We need the right-hand end wall of a bait hopper that tips over the side of a radio-controlled boat. It closes the end of a bent ABS channel, 2.5 mm thick.

Datum is the hinge axis, y toward the latch wall, z up, box shut. The channel's outside runs from the chute lip (-13, 25) to (0, 2.5), along the floor to (84, 2.5), and up to the rim (84, 52.5). Both bends have a 5 mm outside radius. The well's end wall leaves 7 mm beyond the channel's edge.

The box carries 1.1 kg of wet ground bait and turns 98 degrees, and the bait must slide out over the lip. A foam wedge under the lip, beside this wall, then stops the box with up to 135 N. Anglers handle the box with wet hands. 1,200 a year.

The wall has to join an ABS channel firmly and stiffen its lip where the wedge strikes. ABS of the same 2.5 mm can be solvent-cemented straight onto the channel's edge, so I rout it from flat sheet and need no tabs or screws. Along the 26 mm chute the joint has 26 x 2.5 = 65 mm², so 135 N makes about 2 MPa.

The outline follows the channel's outside, with the same 5 mm radii at the two bends. The top edge runs level at the rim's height from the latch wall to y = 14, then slopes straight down to the lip. This keeps full height where bait is heaped, without a corner standing up beside the chute.

The outer edge is rounded by 2 mm all round for the hands. At 2.5 mm thick, the wall uses well under half of the 7 mm gap to the well.

The model, in FreeCAD:

```python
"""Side box right end. It lies flat, its outer face up: x is the brief's y, y is the brief's z, and z = 0 is the face cemented to the channel."""

import math
import FreeCAD as App
import Part
from FreeCAD import Vector


def sin(angle):
    return math.sin(math.radians(angle))


def cos(angle):
    return math.cos(math.radians(angle))


KNUCKLE_D = 5
SIDE_BOX_REACH = 84
BOX_T, BOX_DEPTH, BOX_FLOOR = 2.5, 50, KNUCKLE_D / 2  # the floor's underside lies on the hinge leaf
CHUTE_ANGLE, CHUTE_L, END_CORNER, END_R = 60, 26, 14, 2


def trough_line(reach):
    """Lip of the chute, its root, the foot of the latch wall and its rim."""
    return [(-CHUTE_L * cos(CHUTE_ANGLE), BOX_FLOOR + CHUTE_L * sin(CHUTE_ANGLE)), (0, BOX_FLOOR), (reach, BOX_FLOOR), (reach, BOX_FLOOR + BOX_DEPTH)]


reach = SIDE_BOX_REACH
hand = 1

line = [Vector(hand * y, z, 0) for y, z in [*trough_line(reach), (END_CORNER, BOX_FLOOR + BOX_DEPTH)]]
outline = Part.Face(Part.makePolygon(line + line[:1]))
end = outline.extrude(Vector(0, 0, BOX_T))

corners = [p + Vector(0, 0, BOX_T / 2) for p in line[1:3]]
end = end.makeFillet(2 * BOX_T, [e for e in end.Edges if any(e.CenterOfMass.distanceToPoint(c) < 0.01 for c in corners)])
end = end.makeFillet(END_R, [e for e in end.Edges if e.CenterOfMass.z > BOX_T - 0.01])

result = end
Part.show(result)
```
